A belt drive runs on the outer side of a robot's shoulder and needs a lid against water and fingers. Coordinates are (forward-back, height) in mm from the base axis and the table.

- The shoulder's flat rim follows an arc of radius 67.3 about (−50, 405), a hollow arc of 250.7 about (−336, 264), a straight foot at height 239.5 with 5.8 corners, and an arc of 264.3 about (−181, 250).
- M4 threads, 9 deep, at (−25, 461.5), (−112, 409), (−86, 326), (−77, 250), (39, 385), (66.5, 321) and (76, 250).
- A rubber seal 3.4 wide follows the rim, 0.8 thick when squeezed. Round each screw it has a tab of radius 5, which keeps water that comes down the screw's hole out of the drive.
- Pulleys 43 across turn at (−50, 405) and (−30, 279). They and their shafts reach up to 20 beyond the rim.
- A setting gauge is held outside by two M4 screws at (−67.5, 441) and (−32.5, 441).
- 400 a year; visible, so its colour must match the arm's.

The lid follows a curved rim 233 mm tall and must bulge over two pulleys. At this volume a sand casting in A356 gives that shape from a cheap pattern, with little machining: the rim is faced and the holes are made.

The wall is 3.4 mm through the crown. At the rim it is at least 4 mm, along the foot, and up to about 7 mm along the sides, so that the 3.4 mm seal is backed over its whole width. The dome is 36 mm high and narrows to a crown. At the 20 mm to which the drive reaches, the walls have drawn in less than half of the way, which keeps them clear of the pulleys.

Seven bosses stand inside the dome. Each has a 9 mm counterbore down to a seat 4 mm above the rim, so the heads are sunk into the sloping wall, the three along the sides only for the most part and the two by the foot only by about half, and a 12 mm screw has 12 − 4 − 0.8 = 7.2 mm in the thread.

Two more bosses under the crown take the gauge's threads, which are 6 mm deep and stay blind, so that no water enters.

CAD program (CadQuery, mm):

```python
"""Shoulder belt cover, lying on XY with its rim down.

x (positive toward the back) and y are the brief's forward-back and height. The rim's face is z = 0, and z points away from the shoulder."""

import math
import cadquery as cq

J2_HEIGHT, J2_AHEAD = 405, 50
DRAFT = math.tan(math.radians(1))
STOCK = 2  # left on machined faces
COVER_WALL, COVER_LAND = 3.4, 4  # through the crown, across the rim
BOSS_R = 5
COVER_BOSS_R = 7
COUNTERBORE = 9
COVER_SEAT = 4
CLEAR = 4.5
SHOULDER_R = 68.5
SHOULDER_RIM = 69
SHOULDER_COVER_FOOT = 239.5
SHOULDER_SCREWS = [(-25, 461.5), (-112, 409), (-86, 326), (-77, 250), (39, 385), (66.5, 321), (76, 250)]
SHOULDER_CROWN = [(-50, 405, 50), (-172, 235, -155), (-9, 247.5, 7), (9, 247.5, 7), (-120, 315, 148)]
SHOULDER_SWELL = [(-2, -0.02), (6, 0.08), (12, 0.17), (18, 0.28), (23, 0.39), (28, 0.53), (32, 0.67), (34.5, 0.79), (35.7, 0.9), (36, 1)]  # height, share of the way to the crown
GAUGE_HOLES = [(-J2_AHEAD + u, 441) for u in (-17.5, 17.5)]  # take the zeroing gauge


def runs(circles, inset=0):
    """The arcs and straights of a line that runs anticlockwise round the circles: seven stations (x, y, heading) on each."""
    circles = [(x, y, r - inset) for x, y, r in circles]
    pairs = list(zip(circles, circles[1:] + circles[:1]))
    ways = [math.atan2(b[1] - a[1], b[0] - a[0]) - math.asin((b[2] - a[2]) / math.dist(a[:2], b[:2])) for a, b in pairs]
    on = lambda c, way: (c[0] + c[2] * math.sin(way), c[1] - c[2] * math.cos(way), way)
    out = []
    for k, (a, b) in enumerate(pairs):
        sweep = (ways[k] - ways[k - 1]) % math.tau - math.tau * (a[2] < 0)
        out.append([on(a, ways[k - 1] + sweep * i / 6) for i in range(7)])
        p, q = on(a, ways[k]), on(b, ways[k])
        out.append([(p[0] + (q[0] - p[0]) * i / 6, p[1] + (q[1] - p[1]) * i / 6, ways[k]) for i in range(7)])
    return out


def outline(circles, inset, crown, share, z):
    """That line at height z, drawn a share of the way toward the crown."""
    edges = []
    for low, high in zip(runs(circles, inset), runs(crown, inset)):
        points = [cq.Vector(a[0] * (1 - share) + b[0] * share, a[1] * (1 - share) + b[1] * share, z) for a, b in zip(low, high)]
        step = sum((q - p).Length for p, q in zip(points, points[1:])) / 6
        ways = [
            cq.Vector(
                math.cos(low[i][2]) * (1 - share) + math.cos(high[i][2]) * share,
                math.sin(low[i][2]) * (1 - share) + math.sin(high[i][2]) * share,
                0,
            ).normalized() * step
            for i in (0, 6)
        ]
        edges.append(cq.Edge.makeSpline(points, tangents=ways, parameters=list(range(7)), scale=False))
    return cq.Wire.assembleEdges(edges)


def dome(circles, crown, swell, inset, lower=0):
    """A cover's body on XY, through levels (height, share)."""
    levels = [outline(circles, inset, crown, share, h - lower) for h, share in swell]
    return cq.Workplane(obj=cq.Solid.makeLoft(levels))


def posts(places, d, bottom, top):
    return cq.Workplane("XY", origin=(0, 0, bottom)).pushPoints(places).circle(d / 2).extrude(top - bottom)


def shoulder_side(foot):
    return [(-J2_AHEAD, J2_HEIGHT, SHOULDER_R), (-336, 264, -249.5), (-79, foot + 7, 7), (77.8, foot + 7, 7), (-181, 250, 265.5)]


inset = SHOULDER_RIM * DRAFT
edge = shoulder_side(SHOULDER_COVER_FOOT - inset)
top = SHOULDER_SWELL[-1][0]

# The room inside, less the screw and gauge bosses
room = dome(edge, SHOULDER_CROWN, SHOULDER_SWELL, inset + COVER_LAND, COVER_WALL)
for x, y in SHOULDER_SCREWS:
    room = room.cut(cq.Workplane(obj=cq.Solid.makeCone(COVER_BOSS_R - 0.3, COVER_BOSS_R + 1, top + 8, cq.Vector(x, y, -2 * STOCK - 2))))
for x, y in GAUGE_HOLES:
    room = room.cut(cq.Workplane(obj=cq.Solid.makeCone(BOSS_R, BOSS_R + 0.6, 12, cq.Vector(x, y, top - 12))))

cover = (
    dome(edge, SHOULDER_CROWN, SHOULDER_SWELL, inset)
    .cut(room)
    .cut(cq.Workplane("XY").box(500, 1000, 9, centered=False).translate((-200, -500, -9)))
    .cut(posts(SHOULDER_SCREWS, COUNTERBORE, COVER_SEAT, top))  # counterbores
    .cut(posts(GAUGE_HOLES, 10, top - 0.6, top + 0.9))  # gauge seats
    .cut(posts(SHOULDER_SCREWS, CLEAR, -0.5, COVER_SEAT + 0.5))  # screw holes
    .cut(posts(GAUGE_HOLES, 4, top - 6.6, top - 0.1))  # gauge threads
)

result = cover
```
